Two wheels of a toy car, their motors and gears sit in a pod; this is its upper half. Datum: middle of the axle; x along it, y toward the neck, z up. 400,000 a year.

- Lower half: joint z = 0. Its screws, 2.3 mm, at (0, -25), (±28.2, 20), (±36.5, -10.5), (±11.5, 25).
- Motors: 20.1 mm, flats 15.1 apart facing ±y, x ±12.5, axes y ±9.7; end bosses 6.15 and 10.
- Steel pins, 2 mm: y 0, x ±25; y -9.7, x 17.5 to 33.5, and the same turned 180°. Gears reach 7.6 mm from them.
- Output shafts on y 0: 7.5 mm at x ±31, 7.2 at ±44. Each wheel presses 31 N, at up to ±66.4.
- Neck: 12 mm stem along y, from 21 outward; its collar, 15.4 mm across, starts at y 32.6; 1.6 mm bracket ears under the (±11.5, 25) screws.
- 3 mm lamps at (±42.3, 9.5), facing outward.
- Wheel hubs start at x ±45.3, the wheels' rims, from 20.8 mm off the axle outward, at ±43.8; the floor is 36 mm from the axle.

Motors, pins, shafts and neck all have their axes in the joint plane. Every seat can then be a half-round notch in a wall: the parts are laid in from below, and the ABS shell is moulded without slides.

The skin is 1.5 mm, but only 1 in the two sunk fields at x ±27.6 to ±39.5. Under the raised wings and gills it is 2.4, under the raised shield 2.7, and about 3.5 where the shield bridges the grooves at x ±9, which cool last and may show sink. Cross walls carry the motor bosses and the pins, and the pin saddles are 1.96 mm wide, so they grip during assembly. Two ribs reach between the motors' flats and keep them from turning.

Each output shaft runs in an inner wall at x 30.9 and in the end wall at 44.2. With these 13.3 mm apart and the load at its furthest, the outer seat bears 31 x 35.5 / 13.3 = 83 N.

Seven slim bosses take the screws. The two at (±28.2, 20) run 4.5 mm past the joint, so the lower shell's wider screw wells stay clear of the gears. The outer two stand 0.8 mm proud as spigots that align the halves.

The part in build123d (millimetres):

```python
"""Upper pod shell."""

import functools
import math
from build123d import *

WHEEL_X = 58.8                      # middle of a wheel
NECK_LENGTH = 46                    # from the neck's origin, inside the car's body, to the axle
WALL, RIB, DRAFT, LEAST_DRAFT = 1.5, 1.3, 0.7, 0.6
PILOT_D = 1.84
BOSS_D = 4.6
PIN_SADDLE = 1.96
PLAY, FIT = 0.2, 0.15               # running clearance; the closer one for what carries a gear
MESH_IN = 0.05                      # spur gears stand this much closer than their pitch circles, as their bearings' play parts them under load
MOTOR_D = 20.1
MOTOR_FLAT = 15.1
MOTOR_NOSE = (6.15, 1.7)
MOTOR_TAIL = (10, 2.3)
MODULE = 0.5
GEAR_PIN_L = 16
SPIGOT = 0.8
SPINDLE_D = 12
STEM_L = 25
FORK_S = 21
COLLAR = [(14.2, 2.4), (12.9, 6), (7.7, 13.4)]                      # of the neck's collar: radius, and distance from the neck's origin toward the axle
POD_ROWS = [(0, -32.5, -27, 14.5, 21.8, 31), (6.5, -32.2, -26.5, 14.3, 21.4, 30.8), (9, -30.8, -25, 13.2, 20.4, 30.4), (12.5, -32.5, -27, 14.8, 21.4, 29.6),
            (16, -30.8, -24.3, 13.8, 19.6, 26.2), (21, -27.5, -20.5, 13, 18.6, 27.2), (27, -26.3, -19.5, 12.6, 17.8, 28.6), (38, -23, -17, 11.8, 16.4, 22),
            (39, -18, -13, 10.8, 16.2, 20.4), (41, -18, -13, 11.6, 17.2, 20.6), (43.2, -17.8, -12.8, 11.4, 17, 20.4), (43.4, -15.2, -10.8, 10.6, 15.2, 15.2),
            (45, -15, -10.6, 10.5, 15, 15)]
POD_STEP_X = (38, 39)               # here the pod steps down to its spigot
SHIELD, SHIELD_RAISED = [(0, 5), (6.4, 7.3), (11, 14), (12.2, 21), (10, 27)], 1.2
SHIELD_RIM, RIM_RAISED = [(0, 3), (7.6, 5.5), (12, 11.6), (11.6, 18)], 0.55      # the lower step round its nose
WING, POD_RAISED = [(16.6, -3), (26.4, 8), (26.4, 24), (17.4, 22.5), (16.6, 15), (15, 6)], 0.9
POD_RECESS, POD_SUNK = [(27.6, 5.3), (39.5, 3.8), (39.5, 32), (27.6, 32)], 0.5
GILLS, GILL_SIZE, GILL_ANGLE = [(11.6, 4.2), (11.2, 0)], (7, 1.3), 52
POD_NECK_D, POD_NECK_Y = 15, (27.4, NECK_LENGTH - COLLAR[-1][1] - PLAY)
FORK_SCREWS, FORK_T, FORK_EAR_D = [(x, NECK_LENGTH - FORK_S) for x in (-11.5, 11.5)], 1.6, 5.4
STEM_WALL_Y, STEM_WALL_T = NECK_LENGTH - STEM_L + 0.2, 1.8          # the second saddle of the stem, behind the fork
NOSE_SCREW, TAIL_SCREWS, POD_SPIGOTS = (0, -25), [(-28.2, 20), (28.2, 20)], [(-36.5, -10.5), (36.5, -10.5)]
POD_SCREWS = [NOSE_SCREW, *TAIL_SCREWS, *POD_SPIGOTS]
BOSS_SUNK = 4.5                     # the tail screws' bosses meet this far below the seam, where the wide lower one is clear of the second gear's teeth
PAIR = (10, 29)                     # each of the three stages
CENTRES = sum(PAIR) * MODULE / 2 - MESH_IN
COMPOUND_X = (15.5, 19)
OUTPUT_D = 7
HEX_L = 8
MOTOR_WALL_X = 12.75
PIN_STOP_X = 16.5
GEAR_PIN_X = 17.45
BEARING_WALL_X = 30.15
CRADLE_X = 5
LAMP_AT = (42.3, 9.5)
HEX_END = 2


def slope(degrees):
    return math.tan(math.radians(degrees))


def post(at, d, z0, z1, draft=DRAFT):
    """A boss or cored hole along z: d across at z0, widening toward z1."""
    plane, length = Plane((*at, z0), z_dir=(0, 0, z1 - z0)), abs(z1 - z0)
    return Solid.make_cone(d / 2, d / 2 + length * slope(draft), length, plane) if draft else Solid.make_cylinder(d / 2, length, plane)


def pilot(at, mouth, floor, d=PILOT_D):
    """The cored hole for a tapping screw, from its mouth to its floor along z."""
    return post(at, d, mouth, floor, -LEAST_DRAFT)


def block(xs, ys, z0, z1, draft=DRAFT):
    """A rib or pocket along z: xs by ys at z0, widening toward z1."""
    grow = 2 * abs(z1 - z0) * slope(draft)
    with BuildPart() as feature:
        with BuildSketch(Plane((sum(xs) / 2, sum(ys) / 2, z1))):
            Rectangle(abs(xs[1] - xs[0]) + grow, abs(ys[1] - ys[0]) + grow)
        extrude(amount=abs(z1 - z0), dir=(0, 0, math.copysign(1, z0 - z1)), taper=draft)
    return feature.part.solid()


def rod(d, start, end):
    way = Vector(end) - Vector(start)
    return Solid.make_cylinder(d / 2, way.length, Plane(start, z_dir=way))


def prism(face, z0, z1):
    return Solid.extrude(Pos(0, 0, z0) * face, (0, 0, z1 - z0))


def polygon(points):
    return Face(Wire.make_polygon(points))


def shield(half):
    """A rounded outline from its tip along its +x half, mirrored, and closed by a straight edge."""
    points = [(-x, y) for x, y in half[:0:-1]] + half
    return Face(Wire([Edge.make_spline([Vector(p) for p in points]), Edge.make_line(points[-1], points[0])]))


def around(middle, size):
    return middle - size / 2, middle + size / 2


def pin_saddle(xs, y):
    """The seat that grips a pin along x in a shell's joint face, with a lead-in on both lips."""
    r = PIN_SADDLE / 2
    lips = polygon([(xs[0], y + way * across, z) for way in (1, -1) for across, z in ((r - 0.25, -0.55 * way), (r + 0.3, 0), (r - 0.25, 0.55 * way))])
    return [rod(PIN_SADDLE, (xs[0], y, 0), (xs[1], y, 0)), Solid.extrude(lips, (xs[1] - xs[0], 0, 0))]


ENDS = (Location(), Rot(0, 0, 180))                                 # the two ends of the axle: as drawn, and turned 180 degrees about z


def pod_section(row, hand, inset):
    x, nose, crease_y, crease_z, high, tail = row
    x, high, tail = x - inset * (x >= POD_STEP_X[0]) * (1.6 if x in POD_STEP_X else 1), high - inset, tail - inset
    at = lambda y, z: Vector(hand * (x - z * slope(1) * (x > 0)), y, z)
    crease = at(crease_y + 0.7 * inset, crease_z - 0.8 * inset)
    back = Edge.make_spline([crease, at(0.02 * crease_y, high), at(0.73 * tail, 0.74 * high), at(tail, -1)], parameters=[0, 1, 2, 2.9])
    corners = [back @ 1, at(nose + 1.2 * inset - 0.5, -1), crease]
    return Wire([back, *(Edge.make_line(a, b) for a, b in zip(corners, corners[1:]))])


@functools.cache
def pod_form(inset=0.0):
    """The solid upper half, faceted from row to row, that far under the skin."""
    return Solid.make_loft([pod_section(row, -1, inset) for row in POD_ROWS[:0:-1]] + [pod_section(row, 1, inset) for row in POD_ROWS], ruled=True)


@functools.cache
def pod_half():
    """What the upper and the lower shell share, drawn as the upper."""
    pair = lambda points: [polygon(points), polygon([(-x, y) for x, y in points[::-1]])]
    with BuildSketch() as gills:
        with Locations(*GILLS):
            Rectangle(*GILL_SIZE, rotation=GILL_ANGLE)
        mirror(about=Plane.YZ)
    with BuildPart() as shell:
        add(pod_form())
        add([prism(face, 4, 30) & pod_form(-POD_RAISED) for face in (*pair(WING), *gills.sketch.faces())])
        for outline, raised in ((SHIELD_RIM, RIM_RAISED), (SHIELD, SHIELD_RAISED)):
            add(prism(shield(outline), 4, 30) & Solid.make_loft([pod_section((x, *POD_ROWS[0][1:]), hand, inset - raised) for x, hand, inset in ((15, -1, 1), (0, 1, 0), (15, 1, 1))]))
        add([prism(face, -2, 30).cut(pod_form(POD_SUNK)) for face in pair(POD_RECESS)], mode=Mode.SUBTRACT)
        add(rod(POD_NECK_D, (0, POD_NECK_Y[0], 0), (0, POD_NECK_Y[1], 0)))
        add(pod_form(WALL), mode=Mode.SUBTRACT)
        split(bisect_by=Plane.XY, keep=Keep.TOP)
        # walls for the motors' bosses, the gear pins, the output shafts and the end of the stem
        add([end * wall & pod_form(WALL / 2) for end in ENDS for wall in (block((MOTOR_WALL_X, MOTOR_WALL_X + RIB), around(0, 35), 0, 24, LEAST_DRAFT),
                                                                        *(block((MOTOR_WALL_X + 0.5, COMPOUND_X[0] - 0.25), around(y, 0.9), 0, 24, LEAST_DRAFT) for y in (-1.8, 1.8)),
                                                                        block((GEAR_PIN_X, GEAR_PIN_X + RIB), around(-CENTRES, 6), 0, 24, LEAST_DRAFT),
                                                                        block((PIN_STOP_X, GEAR_PIN_X + 0.5), around(-CENTRES, 1), 0, 24, LEAST_DRAFT),
                                                                        block((BEARING_WALL_X, BEARING_WALL_X + WALL), (-CENTRES - 3.5, 7), 0, 24, LEAST_DRAFT),
                                                                        block((BEARING_WALL_X + 1, POD_SCREWS[-1][0] - 1.3), around(-CENTRES - 0.3, 2.8), 0, 24, LEAST_DRAFT))])
        add(block(around(0, 2 * FORK_SCREWS[1][0] - 2.6), (STEM_WALL_Y, STEM_WALL_Y + STEM_WALL_T), 0, 24, LEAST_DRAFT) & pod_form(WALL / 2))
        add([post(at, FORK_EAR_D + 2 * PLAY, FORK_T / 2, -1, 3) for at in FORK_SCREWS], mode=Mode.SUBTRACT)
        add([block((hand * (LAMP_AT[0] - RIB), hand * POD_ROWS[-1][0]), around(LAMP_AT[1], 1.2), 0.35, 24, LEAST_DRAFT) & pod_form(WALL / 2) for hand in (1, -1)])       # backs each lamp
        saddles = [rod(MOTOR_NOSE[0] + 0.1, (12, CENTRES, 0), (15, CENTRES, 0)), rod(MOTOR_TAIL[0] + 0.1, (12, -CENTRES, 0), (15, -CENTRES, 0)),
                   *pin_saddle((12, 16), 0), *gear_pin_saddle(),
                   *(rod(output_d(x + 1) + FIT, (x, 0, 0), (x + 4, 0, 0)) for x in (BEARING_WALL_X - 1, POD_ROWS[-1][0] - 3))]
        add([end * saddle for end in ENDS for saddle in saddles] + [rod(SPINDLE_D + 0.1, (0, STEM_WALL_Y - 1, 0), (0, POD_NECK_Y[1] + 1, 0))], mode=Mode.SUBTRACT)
        for hand in (1, -1):                                        # notches for the flange and the body of a 3 mm LED
            add([rod(d, (hand * (LAMP_AT[0] - 0.1), LAMP_AT[1], 0), (hand * (LAMP_AT[0] + length), LAMP_AT[1], 0)) for d, length in ((4, 1.1), (3.1, 4))], mode=Mode.SUBTRACT)
    return shell.part


def gear_pin_saddle():
    return pin_saddle((GEAR_PIN_X - 0.1, GEAR_PIN_X + GEAR_PIN_L + 0.1), -CENTRES)


def output_d(x):
    """The output shaft's diameter at x: it has draft from its hexagon to its gear."""
    return OUTPUT_D + 2 * (WHEEL_X + HEX_END - HEX_L - x) * slope(LEAST_DRAFT)


def pod_screws():
    """Each screw's place, the foot of the upper boss and the top of the lower. The outer two bosses are spigots that locate the shells."""
    return [(NOSE_SCREW, 0, 0), *((at, -BOSS_SUNK, -BOSS_SUNK) for at in TAIL_SCREWS), *((at, -SPIGOT, -SPIGOT) for at in POD_SPIGOTS), *((at, FORK_T / 2, -FORK_T / 2) for at in FORK_SCREWS)]


def cradle(reach):
    """. Two ribs across the motors, which reach that far from the axle: their tongues between the flats keep the motors from turning."""
    with BuildPart() as ribs:
        add([block(around(x, RIB - 0.2), around(0, 2 * reach), 1.6, 24, LEAST_DRAFT) for x in (-CRADLE_X, CRADLE_X)])
        add([rod(MOTOR_D + PLAY, (-9, y, 0), (9, y, 0)) & block(around(0, 16), around(y, MOTOR_FLAT + 0.05), 11, 0, LEAST_DRAFT) for y in (-CENTRES, CENTRES)], mode=Mode.SUBTRACT)
    return ribs.part & pod_form(WALL / 2)


@functools.cache
def make_upper_pod_shell():
    room = pod_form(WALL / 2).fuse(*(post(at, BOSS_D + 1, 0, -BOSS_SUNK - 1, 0) for at in TAIL_SCREWS))      # the tail screws' bosses reach into the lower shell
    with BuildPart() as shell:
        add(pod_half())
        add(cradle(CENTRES - 3))
        add([Pos(at) * Rot(0, 0, 270) * post((0, 0), BOSS_D, foot, 24).cut(pilot((0, 0), foot, 24)) & room for at, foot, _ in pod_screws()])
    return shell.part


result = make_upper_pod_shell()
```
